This is the front half of the telescopic guide inside a crawler's lift spring, and it passes the spring's push to the camera head. Measured rearward from the 7.96 mm cross pin on which it swings, in a slot 17 mm wide, the spring's front end stands at 89.3 mm with the lift folded and pushes with 560 N; the spring is 22 mm outside and 15 mm inside. A 7.96 mm rod comes from the other half: its tip lies at 105.3 mm folded, draws back 22.5 mm as the lift rises, and 30 mm when the spring is free. The other half's end face is at 157.3 mm when folded. Sewage and grit reach it all. 200 pieces are needed a year.

One turned piece can be eye, spring seat and guide. I use 6061-T6, turned against a centre and drilled across, then hard anodised, because the rod slides in its bore.

The eye end is 16 mm, which fits the 17 mm slot. On its 8.1 mm cross hole the spring's 560 N makes only 560 / (8 × 16) = 4.4 MPa. A collar of 22 mm, the spring's own outside, takes the spring at 89.3 mm.

Behind it a 14 mm guide fills the coil with 0.5 mm to spare all round. It ends at 145.3 mm, 12 mm short of the other half when folded.

The bore is 8.1 mm and 44 mm deep, so its bottom lies at 101.3 mm, 4 mm beyond the rod's nearest approach. With the spring free, 10 mm of rod are still inside. A 2 mm vent crosses the bore just above its bottom, so the rod doesn't trap water.

CAD program (OpenSCAD, mm):

```openscad
// Strut tube. z rearward from the eye.

$fn = 96;

LEAD_IN = 0.5;
CENTRE = [3, 2.6];  // 60 degree centre hole: diameter and depth
TYRE_D = 200;
AXLE_Z = TYRE_D / 2;
HULL_H = 91;
AXLE_H = 43;
HULL_Z = AXLE_Z - AXLE_H;
JOINT_Z = HULL_Z + HULL_H;
HOUSE_H = 73;
DECK_Z = JOINT_Z + HOUSE_H;
LIFT_Y = 112;
LIFT_H = 29;
LINK_L = 272;
LINK_RISE = 66;
LINK_ANGLE = 1.5;
LIFT_Z = JOINT_Z + LIFT_H;
// places of the strut's pins on the crawler's deck and on the camera head, and their nominal diameter
STRUT_REAR = [18, 14];
STRUT_FRONT = [-40, -2];
STRUT_PIN = 8;
SPRING_D = 22;
SPRING_WIRE = 3.5;
SPRING_L = 140;
STRUT_SEAT = 8;
STRUT_NOSE = 56;
PIVOT_BACK = 23;
LINK_END = LINK_L * [cos(LINK_ANGLE), sin(LINK_ANGLE)];
HEAD_Y = LIFT_Y + LINK_END[0] + PIVOT_BACK;
HEAD_Z = LIFT_Z + LINK_END[1] + LINK_RISE / 2;
STRUT_FROM = [0, LIFT_Y + STRUT_REAR[0], DECK_Z + STRUT_REAR[1]];
STRUT_TO = [0, HEAD_Y + STRUT_FRONT[0], HEAD_Z + LINK_RISE / 2 + STRUT_FRONT[1]];
STRUT_L = norm(STRUT_TO - STRUT_FROM);

function point(corner) = [corner[0] / 2, corner[1]];

function toward(here, other, distance) = here + (other - here) / norm(other - here) * distance;

// A hole across the tube, along x.
module drill(z, d) {
    translate([0, 0, z])
        rotate([0, 90, 0])
            cylinder(d = d, h = 2 * SPRING_D, center = true);
}

// The section of a turned piece about z; a corner is [diameter, z] or [diameter, z, chamfer].
module half_section(corners) {
    n = len(corners);
    polygon([
        for (k = [0 : n - 1])
            let (corner = corners[k], here = point(corner))
            each len(corner) > 2
                ? [for (j = [k + n - 1, k + 1]) toward(here, point(corners[j % n]), corner[2])]
                : [here]
    ]);
}

guide = SPRING_D - 2 * SPRING_WIRE - 1;
collar = STRUT_L - STRUT_SEAT - SPRING_L;
end = collar + STRUT_NOSE;

difference() {
    rotate_extrude()
        half_section([
            [0, CENTRE[1] - 7],
            [CENTRE[0], -7],
            [16, -7, 1],
            [16, collar - 6],
            [SPRING_D, collar - 6, 2],
            [SPRING_D, collar],
            [guide, collar],
            [guide, end, 1],
            [STRUT_PIN + 0.1, end, LEAD_IN],
            [STRUT_PIN + 0.1, end - 44],
            [0, end - 44]
        ]);
    drill(0, STRUT_PIN + 0.1);
    drill(end - 41, 2);  // vent
}
```
